Design the housing that holds the driven end of a 16 mm ball screw. Datum: its outer face (x 0), foot and screw axis, which is 25 up. Sizes in mm.

- Two bearings, 28 outside, fill x 11 to 27. A cover, 34 square, clamps their outer rings from the far side with four M3 screws on 25 × 25.
- A seal, 24 outside, fills x 7 to 10.
- A lock nut, 18 across flats, turns at x 0 to 6. An 18 socket, 25 outside, must fit over it. Its M3 set screw, at x 3, must be reachable with the housing off its plate.
- Plate: M6 threads at x 6 and 19, y ±23. Dowels, 5 diameter and 4 high, at x 12.5, y ±16.
- Rail feet stand at y ±31, guide blocks start at x 26, and a carriage may pass 45 up.

Thrust reaches 2.1 kN both ways. It must refit without measuring. Dust and chips; 20 a year.

The housing sets the screw's height and direction, so I mill it from C45 and bore the bearing seat from the finished foot. It is then blackened. It measures 25 × 60 × 43 mm, with shoulders at 32.5 mm for the screw heads and a 34 mm boss that matches the cover.

The 28 mm seat is 14 mm deep, so the bearings stand out 2 mm for the cover to clamp. A 22.5 mm throat leaves a shoulder for the outer ring and a 1 mm ledge that stops the seal. The nut's recess is 26 mm across, for the socket, and 7 mm deep. A 3.4 mm hole from the foot reaches the set screw.

One dowel has a 5.02 mm round hole. The other has a slot 7 mm long across the screw, so small differences in spacing don't matter, while its flanks still stop the housing turning.

Four 5.5 mm holes also run along the screw. They cross the M6 holes, so a fitted M6 screw blocks them.

CAD program (FreeCAD, mm):

```python
"""Fixed housing."""

import math
import FreeCAD as App
import Part
from FreeCAD import Vector

PITCH = {3: 0.5, 4: 0.7, 5: 0.8, 6: 1}
CLEARANCE = {3: 3.4, 4: 4.5, 5: 5.5, 6: 6.6}
DRILL_POINT = 118
LEAD_IN = 0.3  # chamfer at the mouth of holes
SEAT_LEAD_IN = 0.5  # chamfer at the mouth of the bearing and dowel seats
AXIS_H = 25  # screw and guide shafts above the plate
DOWEL_DRILL = 4.8
DOWEL_SLIP = 5.02  # each rail and the housing stand on two dowels, which set them parallel
DOWEL_SLOT_L = 7  # the first dowel of each pair stands in a slot that points at the second, the second in a round hole
HOUSING_L, HOUSING_W, HOUSING_H = 25, 60, 43
SHOULDER_H, BOSS_W, HOUSING_CHAMFER = 32.5, 34, 0.8
HOUSING_PITCH, HOUSING_CBORE, HOUSING_CBORE_H = (13, 46), 10.8, 1.5
HOUSING_THREAD = 6
FACE_HOLE_D, FACE_HOLE_RISE = 5.5, 18
HOUSING_DOWEL_Y, HOUSING_DOWEL_REAMED, HOUSING_DOWEL_DRILLED = 16, 5, 6
HOUSING_SLOT_H = HOUSING_DOWEL_REAMED
RECESS_D, RECESS_H = 26, 7  # takes the lock nut with an 18 deep socket on it
KEY_HOLE_D = CLEARANCE[3]  # from the foot to the lock nut's set screw
THROAT_D = 22.5  # of the shoulders that outer rings and seals bear on
COVER_PITCH = 25
COVER_THREAD = 3
COVER_TAPPED = 7.5
COVER_DRILLED = 9.5
BEARING_D = 28
BEARING_W = 8
SHOULDER_X = 31  # where the ball track begins
SHORT_COLLAR_L, LONG_COLLAR_L = 4, 5  # two collars on the screw, between its shoulder and the bearings and between the bearings and the lock nut
PAIR_X = SHOULDER_X - SHORT_COLLAR_L - BEARING_W  # between the two bearings
SEAT_X = PAIR_X - BEARING_W  # the housing's shoulder
SEAL_D = 24
SEAL_LEDGE = 1
HOUSING_SEAL_H = SEAT_X - SEAL_LEDGE
LOCK_NUT_X = SEAT_X - LONG_COLLAR_L  # the face that bears
LOCK_NUT_L = 6


def grid(pitch, centre=(0, 0)):
    """The four corners of a rectangular hole pattern."""
    return [(centre[0] + i * pitch[0] / 2, centre[1] + j * pitch[1] / 2) for i, j in ((-1, -1), (1, -1), (1, 1), (-1, 1))]


def both_sides(half):
    """A symmetric outline from its half."""
    return half + [(-y, z) for y, z in reversed(half)]


def point_length(d):
    return d / 2 / math.tan(math.radians(DRILL_POINT / 2))


def tap_drill(thread):
    return thread - PITCH[thread]


HOUSING_HOLES = grid(HOUSING_PITCH, (HOUSING_L / 2, 0))
HOUSING_DOWELS = [(HOUSING_L / 2, side * HOUSING_DOWEL_Y) for side in (-1, 1)]
KEY_HOLE = (LOCK_NUT_X - LOCK_NUT_L / 2, 0)
FACE_HOLES = grid((HOUSING_PITCH[1], FACE_HOLE_RISE), (0, AXIS_H - FACE_HOLE_RISE / 2))
COVER_HOLES = grid((COVER_PITCH, COVER_PITCH))
HOUSING_HALF = [
    (HOUSING_W / 2 - HOUSING_CHAMFER, 0),
    (HOUSING_W / 2, HOUSING_CHAMFER),
    (HOUSING_W / 2, SHOULDER_H - HOUSING_CHAMFER),
    (HOUSING_W / 2 - HOUSING_CHAMFER, SHOULDER_H),
    (BOSS_W / 2, SHOULDER_H),
    (BOSS_W / 2, HOUSING_H - HOUSING_CHAMFER),
    (BOSS_W / 2 - HOUSING_CHAMFER, HOUSING_H),
]


def face(points):
    """A flat face from its corners."""
    return Part.Face(Part.makePolygon(points + points[:1]))


def blind_hole(d, depth, drill_d, drilled, mouth):
    """The room of a tapped or reamed blind hole below z = 0: chamfer, full size, then the drill and its point."""
    profile = [(0, 0), (0, -drilled - point_length(drill_d)), (drill_d / 2, -drilled), (drill_d / 2, -depth), (d / 2, -depth), (d / 2, (d - mouth) / 2), (mouth / 2, 0)]
    return face([Vector(x, 0, z) for x, z in profile]).revolve(Vector(0, 0, 0), Vector(0, 0, 1), 360)


def slot(centre, length, width, height):
    """A slot along y that stands on z = 0."""
    x, y = centre
    r = width / 2
    s = (length - width) / 2
    a, b = Vector(x + r, y - s, 0), Vector(x + r, y + s, 0)
    c, d = Vector(x - r, y + s, 0), Vector(x - r, y - s, 0)
    wire = Part.Wire([
        Part.LineSegment(a, b).toShape(),
        Part.Arc(b, Vector(x, y + length / 2, 0), c).toShape(),
        Part.LineSegment(c, d).toShape(),
        Part.Arc(d, Vector(x, y - length / 2, 0), a).toShape(),
    ])
    return Part.Face(wire).extrude(Vector(0, 0, height))


housing = face([Vector(0, y, z) for y, z in both_sides(HOUSING_HALF)]).extrude(Vector(HOUSING_L, 0, 0))

# recess, seal seat, throat and bearing seat, as (x, radius)
bore = [
    (0, 0),
    (0, RECESS_D / 2 + LEAD_IN),
    (LEAD_IN, RECESS_D / 2),
    (RECESS_H, RECESS_D / 2),
    (RECESS_H, SEAL_D / 2 + LEAD_IN),
    (RECESS_H + LEAD_IN, SEAL_D / 2),
    (HOUSING_SEAL_H, SEAL_D / 2),
    (HOUSING_SEAL_H, THROAT_D / 2),
    (SEAT_X, THROAT_D / 2),
    (SEAT_X, BEARING_D / 2),
    (HOUSING_L - SEAT_LEAD_IN, BEARING_D / 2),
    (HOUSING_L, BEARING_D / 2 + SEAT_LEAD_IN),
    (HOUSING_L, 0),
]
cuts = [face([Vector(x, 0, AXIS_H + r) for x, r in bore]).revolve(Vector(0, 0, AXIS_H), Vector(1, 0, 0), 360)]

cuts.append(Part.makeCylinder(KEY_HOLE_D / 2, AXIS_H, Vector(*KEY_HOLE, 0)))

hole = blind_hole(COVER_THREAD, COVER_TAPPED, tap_drill(COVER_THREAD), COVER_DRILLED, COVER_THREAD + 2 * LEAD_IN)
for y, z in COVER_HOLES:
    place = App.Placement(Vector(HOUSING_L, y, AXIS_H + z), App.Rotation(Vector(0, 1, 0), 90))
    cuts.append(hole.transformed(place.toMatrix()))

for y, z in FACE_HOLES:
    cuts.append(Part.makeCylinder(FACE_HOLE_D / 2, HOUSING_L, Vector(0, y, z), Vector(1, 0, 0)))

for x, y in HOUSING_HOLES:
    cuts.append(Part.makeCylinder(CLEARANCE[HOUSING_THREAD] / 2, SHOULDER_H, Vector(x, y, 0)))
    cuts.append(Part.makeCylinder(HOUSING_CBORE / 2, HOUSING_CBORE_H, Vector(x, y, SHOULDER_H - HOUSING_CBORE_H)))

hole = blind_hole(DOWEL_SLIP, HOUSING_DOWEL_REAMED, DOWEL_DRILL, HOUSING_DOWEL_DRILLED, DOWEL_SLIP + 2 * SEAT_LEAD_IN)
place = App.Placement(Vector(*HOUSING_DOWELS[1], 0), App.Rotation(Vector(1, 0, 0), 180))
cuts.append(hole.transformed(place.toMatrix()))
cuts.append(slot(HOUSING_DOWELS[0], DOWEL_SLOT_L, DOWEL_SLIP, HOUSING_SLOT_H))

for tool in cuts:
    housing = housing.cut(tool)
housing = housing.removeSplitter()

slot_mouth = [
    e for e in housing.Edges
    if abs(e.CenterOfMass.z) < 1e-4
    and abs(e.CenterOfMass.x - HOUSING_DOWELS[0][0]) < DOWEL_SLIP / 2 + 0.1
    and abs(e.CenterOfMass.y - HOUSING_DOWELS[0][1]) < DOWEL_SLOT_L / 2
]
result = housing.makeChamfer(SEAT_LEAD_IN, slot_mouth)
Part.show(result)
```
